Datum: front post's front face, rack hole line, middle of the 1U space.
- Carries the right side of a console: side 12.5 mm inboard, floor 20 mm below the middle. The unit ends 22.2 mm below.
- Post: M6 holes 15.875 mm above and below the middle; inner edge 7.55 mm inboard; 3 mm sheet.
- Slides on a bar 35.3 mm high, 2.5 to 7.0 mm inboard, its front edges toed in 2 mm. In a 700 mm rack the bar's front end is 290 mm back.
- Past 700 mm it must catch a 5.5 mm screw head on the bar, 13.5 mm below the middle, 0.5 to 2.5 mm inboard.
- A bracket meets its rear end, 399 mm back.
- A 2 mm plate covers its front; an 8 mm rim stands 0.6 mm out of the plate's back, at the datum.
- 100 N, mostly at the support's rear. Dry, indoors.
- 2,000 a year; no long dies, no flat hems.

One blank of 1.2 mm galvanised DC01, laser cut, press-braked and powder coated, does every job; this volume doesn't pay for a long die.

- **Ledge:** 15 mm wide and plain, its top 20 mm below the middle, which leaves 1 mm under it for sag.
- **Groove:** 36 mm high, for 0.7 mm of play. The lower web steps out 1.2 mm, to 0.35 mm from the bar. The step slopes at 13 degrees to clear the die.
- **Lower lip:** 70 mm long at the rear; its front end catches the screw head. Ahead of it the web's edge becomes the ledge, so two windows give metal for curled shelves that carry the bar's lower corner.
- **Neck:** only the upper half passes the post, 1 mm clear. It is 21.5 x 1.2 mm: 100 x 700 / 8 = 8,750 N·mm gives 95 MPa in bending, before the twist from the inboard load.
- **Flange:** 43 mm high, with 6.5 mm rack holes and an 8.5 mm hole that swallows the rim.

The part in CadQuery (millimetres):

```python
"""Right front rail.

x runs to the rack's front from the rail's rear end, y outward from its inner face, z up from the middle of the 1U space.
The brief's datum is at x = 399, y = 9.75, z = 0.
"""

from math import cos, radians, tan
import cadquery as cq

T = 1.2
CORNER = 1                          # radius on cut corners
STEP_ANGLE = 13                     # steps of one thickness slope gently, so that the brake's die clears them
UNIT, FLANGE_H, FLANGE_W = 44.4, 43, 15.5
HOLE_PITCH, HOLE_D = 31.75, 6.5
POST_GAP = 1                        # between neck and post: room for the flange's bend and the coat
HOLE_Y = T + POST_GAP + (465.1 - 450) / 2
DEPTH = 465
GROOVE_H = 36
SIDE_PLAY = 0.35
LIP_Z = 13.4
TOP_LIP_Z = 14.4                    # the top lip is as long as lets the punch into its groove
BEVEL = 1.6                         # the lower groove's root is two bends of 45 degrees, for the same punch
BAR_D = 4.5                         # over its edges
BAR_Y = 2 * T + SIDE_PLAY
CLIP_X, CLIP_L = 14, 52
RAIL_X = CLIP_X + CLIP_L
RAIL_L = DEPTH - RAIL_X
FOLD_L, CREST_Z = RAIL_L - 14.5, 18.5
RELIEF_Z = GROOVE_H / 2 - T         # a round-ended relief at the top fold's end
WEB_L, STEP_Z = RAIL_L - 4.5, -1.2
FRONT_CHEEK, EAR_Y = 9.5, 2.8
LIP_L, RELIEF = 70, 3
LEDGE_RISE = 1                                  # over the floor of the U: room to sag
LEDGE_X, LEDGE_W = LIP_L + RELIEF, 15           # a hem can't be closed flat, so the ledge is plain and wider
LEDGE_INSET, INSET_Y = 4, -7                    # its inner corner is cut back at the front
WINDOW_XS, WINDOW_L, WINDOW_Y = (103, 221), 36, -1.5
SHELF_L, SHELF_R = WINDOW_L - 2 * RELIEF, 2.5   # the windows' metal cradles the bar's lower corner
SHELF_ANGLE = 72                                # in the blank they end short of the ledge's bend
ROOT_Z = GROOVE_H / 2 - SHELF_R                 # where the shelves leave the web
RIM_HOLE_D = 8.5
WEB = 1.5 * T
FOLD, LIP, FLOOR = (GROOVE_H + T) / 2, BAR_Y + BAR_D + SIDE_PLAY + T / 2, (T - UNIT) / 2 + LEDGE_RISE
STEP_L = T / tan(radians(STEP_ANGLE))
TOP_FOLD = [(T / 2, 0), (T / 2, FOLD), (LIP, FOLD), (LIP, TOP_LIP_Z)]
LOWER_WEB = [(T / 2, 0), (T / 2, STEP_Z), (WEB, STEP_Z - STEP_L), (WEB, -ROOT_Z)]
LOWER_LIP = [(WEB, -ROOT_Z), (WEB, BEVEL - FOLD), (WEB + BEVEL, -FOLD), (LIP, -FOLD), (LIP, -LIP_Z)]
LEDGE = [(WEB, -ROOT_Z), (WEB, FLOOR), (2 * T - LEDGE_W, FLOOR)]
FRONT_EAR = [(RAIL_L - FRONT_CHEEK, T / 2), (RAIL_L + T / 2, T / 2), (RAIL_L + T / 2, FLANGE_W)]
RACK_HOLES = [(HOLE_Y, -HOLE_PITCH / 2), (HOLE_Y, HOLE_PITCH / 2)]


def bent(workplane, middle_line):
    """Section of a sheet along its middle line, with a bend at each corner."""
    radius = T                      # of the middle line: half a thickness inside the bend
    points = [cq.Vector(*point) for point in middle_line]
    runs = [(b - a).normalized() for a, b in zip(points, points[1:])]

    # points on the middle line with their directions: the ends, and three for each bend
    path = [(points[0], runs[0])]
    for corner, before, after in zip(points[1:-1], runs, runs[1:]):
        half = before.getAngle(after) / 2
        leg = radius * tan(half)
        inward = (after - before).normalized()
        path += [
            (corner - before * leg, before),
            (corner + inward * (radius / cos(half) - radius), (before + after).normalized()),
            (corner + after * leg, after),
        ]
    path.append((points[-1], runs[-1]))

    left, right = [
        [(p.x - offset * d.y, p.y + offset * d.x) for p, d in path] for offset in (T / 2, -T / 2)
    ]
    section = workplane.moveTo(*right[0])
    for side in (left, right[::-1]):
        section = section.lineTo(*side[0])
        for i in range(1, len(side) - 1, 3):
            section = section.lineTo(*side[i]).threePointArc(side[i + 1], side[i + 2])
        section = section.lineTo(*side[-1])
    return section.close()


# stepped web with top fold, lower lip and ledge
rail = bent(cq.Workplane("YZ"), TOP_FOLD).extrude(FOLD_L)
for line, start, end in ((LOWER_WEB, 0, WEB_L), (LOWER_LIP, 0, LIP_L), (LEDGE, LEDGE_X, WEB_L)):
    rail = rail.union(bent(cq.Workplane("YZ", origin=(start, 0, 0)), line).extrude(end - start))
rail = rail.cut(
    cq.Workplane("XY", origin=(WEB_L - LEDGE_INSET, INSET_Y - LEDGE_W, FLOOR))
    .box(LEDGE_INSET, LEDGE_W, T, centered=(False, False, True))
)

# windows, and the shelves between their reliefs
windows = (
    cq.Workplane("XY")
    .pushPoints([(x, WINDOW_Y, -UNIT / 2) for x in WINDOW_XS])
    .box(WINDOW_L, BAR_Y - WINDOW_Y, UNIT / 2 - ROOT_Z, centered=False)
)
shelves = (
    cq.Workplane("XY", origin=(0, WEB, -ROOT_Z))
    .pushPoints([(x + WINDOW_L / 2, 0) for x in WINDOW_XS])
    .rect(SHELF_L, T)
    .revolve(SHELF_ANGLE, (0, SHELF_R + T / 2, 0), (1, SHELF_R + T / 2, 0))
)
relief_xs = (LIP_L, *WINDOW_XS, *(x + RELIEF + SHELF_L for x in WINDOW_XS))
reliefs = (
    cq.Workplane("XZ")
    .pushPoints([(x + RELIEF / 2, T / 2 - ROOT_Z - RELIEF / 2) for x in relief_xs])
    .rect(RELIEF, RELIEF)
    .extrude(-2 * T)
    .edges("|Y")
    .fillet(T / 2)
)
rail = rail.cut(windows).union(shelves).cut(reliefs)

# neck and front flange
neck = (
    cq.Workplane("XZ")
    .moveTo(FOLD_L, 0)
    .lineTo(RAIL_L - FRONT_CHEEK, 0)
    .lineTo(RAIL_L - FRONT_CHEEK, CREST_Z)
    .lineTo(FOLD_L + T, CREST_Z)
    .lineTo(FOLD_L + T, RELIEF_Z + T / 2)
    .threePointArc((FOLD_L + T / 2, RELIEF_Z), (FOLD_L, RELIEF_Z + T / 2))
    .close()
    .extrude(-T)
)
ear = bent(cq.Workplane("XY"), FRONT_EAR).extrude(FLANGE_H / 2)
flange = (
    cq.Workplane("XY", origin=(RAIL_L, EAR_Y, 0))
    .box(T, FLANGE_W - EAR_Y, FLANGE_H, centered=(False, False, True))
)
holes = (
    cq.Workplane("YZ", origin=(RAIL_L, 0, 0))
    .pushPoints(RACK_HOLES)
    .circle(HOLE_D / 2)
    .moveTo(HOLE_Y, 0)
    .circle(RIM_HOLE_D / 2)
    .extrude(T)
)
rail = rail.union(neck).union(ear).union(flange).cut(holes)

# corners of lips, ledge, neck and flange
top, face, tip = FLANGE_H / 2, RAIL_L + T / 2, 2 * T - LEDGE_W
corners = [
    (0, LIP, TOP_LIP_Z), (FOLD_L, LIP, TOP_LIP_Z), (0, LIP, -LIP_Z), (LIP_L, LIP, -LIP_Z),
    (LEDGE_X, tip, FLOOR), (WEB_L - LEDGE_INSET, tip, FLOOR), (WEB_L, INSET_Y, FLOOR),
    (WEB_L, T / 2, 0), (RAIL_L - FRONT_CHEEK, T / 2, top),
    (face, EAR_Y, 0), (face, EAR_Y, -top), (face, FLANGE_W, -top), (face, FLANGE_W, top),
]
rail = rail.newObject(
    [rail.edges(cq.selectors.NearestToPointSelector(point)).val() for point in corners]
).fillet(CORNER)

result = rail
```
